Left half of a gripper that pulls shuttlecocks by the cork. Datum: its pivot on the lower strap; x forward, y left, z up; jaws shut.

- Pivot post 7.1 mm, between the strap and a shelf at z 23.1.
- Cork 26 mm, centred at (50.5, −16); its straight side runs from z 3 to 15. It must not slip at a 7 N pull; the other jaw shares this.
- Other jaw: pivot at (0, −32), 32 teeth, module 1, turning equally and oppositely.
- Spring to the other jaw at (17, 17), z −9: 20 N shut, 39 N open.
- A steel roller, 10 mm across and 4 wide, pushes toward −y at x −17, touching at y 6.4, z 9 to 17, with up to 46 N. It opens the jaw 30°.
- A window in the shelf, which is 1.9 mm thick, must stop the jaw 1.2° past shut, by its edge from (−9.0, 1.3) to (−15.7, 3.2).
- Fifty cycles a minute, dry; 2,000 a year.

Gear teeth, a dry bearing and a crooked arm in one piece suit a moulding. I choose acetal, which slides on the steel post without grease. The holes for the pivot, the spring's post and the roller's pin are cored small and reamed; the two for the sleeves' pins are moulded to size.

The hub is 12 mm across and 22.9 mm high, nearly the whole gap, so the jaw can't rock. About a quarter of a 32-tooth gear faces the other jaw. The arm is 3 mm thick with a rib on top, and is hollowed round the cork.

Bare acetal would slip, so two silicone sleeves stand on pins, 30 degrees to each side of the push. The spring gives 20 × 17 / 50.5 = 6.7 N on the cork. Over the four pads of both jaws that is 15.5 N, and at a friction of 0.8 they hold 12 N.

The roller would wear plastic, so it meets a hardened 4 mm pin in the tail. A blade from the hub backs this pin over its height. A small tab on the tail reaches into the shelf's window as the stop.

CAD program (CadQuery, mm):

```python
"""Left jaw."""

import math
import cadquery as cq


def sin(angle):
    return math.sin(math.radians(angle))


def cos(angle):
    return math.cos(math.radians(angle))


def tan(angle):
    return math.tan(math.radians(angle))


SHEET = 1.9
ROLLER = (3, 10, 4, 5.2)
ROLLER_AT = (27.4, 21.5)
JAW_X, JAW_Y, JAW_UP, JAW_T, JAW_TEETH, JAW_POST_L, JAW_HUB, JAW_BORE = -6, 16, 12.5, 3, 32, 25, 12, 7.17  # the teeth are of module 1
JAW_TAIL = 17
JAW_TAB = (10.5, 14.5, 1.3, 3.7)
PIN_D = 3
JAW_PIN_D = 4
JAW_PEG = (17, 17)
PEG_DEEP = 10.5
PAD_D, PAD_L, PAD_PIN_L, PAD_VEE = 8, 11, 16, 30  # four silicone pads centre the cork, and hold it against a pull of 12 N


def tail_angle(lean):
    """How far the jaw's tail points toward +y when the link that carries the roller leans so far."""
    roller_y = ROLLER_AT[0] * cos(lean) - ROLLER_AT[1] * sin(lean)
    return math.degrees(math.asin((roller_y - (ROLLER[1] + JAW_PIN_D) / 2 - JAW_Y) / JAW_TAIL))


JAW_SWING = tail_angle(0)
CAROUSEL_X = -70
TUBE_R = 114.5
CORK_D = 26
UP, DOWN = (0, 0, 1), (0, 0, -1)


def polar(radius, angle):
    return radius * cos(angle), radius * sin(angle)


def slab(x0, x1, y0, y1, z, height, draft=0):
    """An upright block that stands at z; draft makes it narrower as it goes."""
    length, width = x1 - x0, y1 - y0
    base = cq.Workplane("XY", origin=((x0 + x1) / 2, (y0 + y1) / 2, z)).rect(length, width)
    if not draft:
        return base.extrude(height)
    inset = 2 * height * tan(draft)
    return base.workplane(offset=height).rect(length - inset, width - inset).loft(ruled=True)


def peg(at, way, d, height, draft):
    return cq.Solid.makeCone(d / 2, d / 2 - height * tan(draft), height, cq.Vector(*at), cq.Vector(*way))


def toothed(module, teeth, first, last, height, backlash=0.1):
    """A sector of an involute wheel, 20 degrees, from the first tooth to the last; tooth 0 is on +x."""
    pitch, step = module * teeth / 2, 360 / teeth
    base, tip, root = pitch * cos(20), pitch + module, pitch - module * 1.25
    middle = (base + tip) / 2
    thick = module * math.pi / 2 - backlash

    def half(r):
        roll = math.acos(min(base / r, 1))
        return math.degrees(thick / (2 * pitch) + tan(20) - math.radians(20) - math.tan(roll) + roll)

    gap = root * cos(step / 2 - half(root))  # the middle of the straight floor between two teeth
    sector = cq.Workplane("XY").lineTo(*polar(gap, (first - 0.5) * step))
    for k in range(first, last + 1):
        a = k * step
        sector = (
            sector.lineTo(*polar(root, a - half(root)))
            .lineTo(*polar(base, a - half(base)))
            .threePointArc(polar(middle, a - half(middle)), polar(tip, a - half(tip)))
            .lineTo(*polar(tip, a + half(tip)))
            .threePointArc(polar(middle, a + half(middle)), polar(base, a + half(base)))
            .lineTo(*polar(root, a + half(root)))
        )
    return sector.lineTo(*polar(gap, (last + 0.5) * step)).close().extrude(height)


SHELF_Z = JAW_UP - 0.1 + JAW_POST_L - SHEET
JAW_H = SHELF_Z - 0.1 - JAW_UP
JAW_REACH, JAW_EDGE, JAW_PIN_SEAT = CAROUSEL_X + TUBE_R - JAW_X, JAW_PEG[1] + 4.5, JAW_PIN_D - 0.06


def jaw_pads():
    return [(JAW_REACH + t * (CORK_D + PAD_D) / 2 * sin(PAD_VEE), (CORK_D + PAD_D) / 2 * cos(PAD_VEE) - JAW_Y) for t in (1, -1)]


def jaw_tail():
    """A blade from the hub backs the roller's pin over its whole length, so that the roller presses at the middle of the hub."""
    (near, far, face, back), boss = JAW_TAB, JAW_PIN_D + 3.6
    return (
        cq.Workplane(obj=peg((-JAW_TAIL, 0, 0), UP, boss, JAW_H - 1, 0.55))
        .cut(slab(-JAW_TAIL - boss, 0, 0.6, boss, JAW_T + 1, JAW_H, -0.55))
        .union(slab(-JAW_TAIL, 0, -back - 0.3, boss / 2 - 0.3, 0, JAW_T))
        .union(slab(1.5 - JAW_TAIL, -3, -back - 0.2, 0.2 - face, JAW_T, JAW_H - JAW_T - 1, 0.5))
        .union(slab(-far, -near, -back, -face, JAW_H - 1, SHEET + 1.1))
        .rotate((0, 0, 0), (0, 0, 1), -JAW_SWING)
    )


pads = jaw_pads()
tip = pads[0][0] + 4
elbow = (JAW_REACH - 12, 4.5)

arm = (
    cq.Workplane("XY")
    .polyline([(0, -4.7), (tip, -4.7), (tip, 2.6), elbow, (JAW_PEG[0] + 6, JAW_EDGE), (JAW_PEG[0] - 5, JAW_EDGE), (-5, 5)])
    .close()
    .extrude(JAW_T)
)
arm = arm.edges("|Z and >X").fillet(3)
arm = arm.edges("|Z and >Y").fillet(4)
arm = arm.edges(cq.selectors.NearestToPointSelector((*elbow, JAW_T / 2))).fillet(20)

cork = cq.Workplane("XY", origin=(JAW_REACH, -JAW_Y, -1)).circle(CORK_D / 2 + 0.4).extrude(JAW_T + 2)

part = (
    cq.Workplane("XY")
    .circle(JAW_HUB / 2 + 2.5)
    .extrude(JAW_T)
    .union(toothed(1, JAW_TEETH, -13, -6, JAW_T, backlash=0.15))
    .union(arm)
    .cut(cork)
    .union(peg((0, 0, JAW_T), UP, JAW_HUB, JAW_H - JAW_T, 0.55))
    .union(peg((*JAW_PEG, JAW_T), UP, 8.5, PEG_DEEP - JAW_T, 1))
)
for at in pads:
    part = part.union(peg((*at, 0), DOWN, 6.6, PAD_PIN_L - PAD_L - JAW_T, 2))
part = part.union(slab(JAW_HUB / 2 - 1, JAW_REACH - 14, -1, 1, JAW_T, 5, 2)).union(jaw_tail())

# The jaw is reamed for the pivot, the spring's post and the roller's pin.
result = (
    part.copyWorkplane(cq.Workplane("XY", origin=(0, 0, JAW_H + 5)))
    .pushPoints(pads)
    .hole(PIN_D - 0.05)
    .pushPoints([(0, 0)])
    .hole(JAW_BORE)
    .pushPoints([JAW_PEG, polar(-JAW_TAIL, -JAW_SWING)])
    .hole(JAW_PIN_SEAT)
)
```
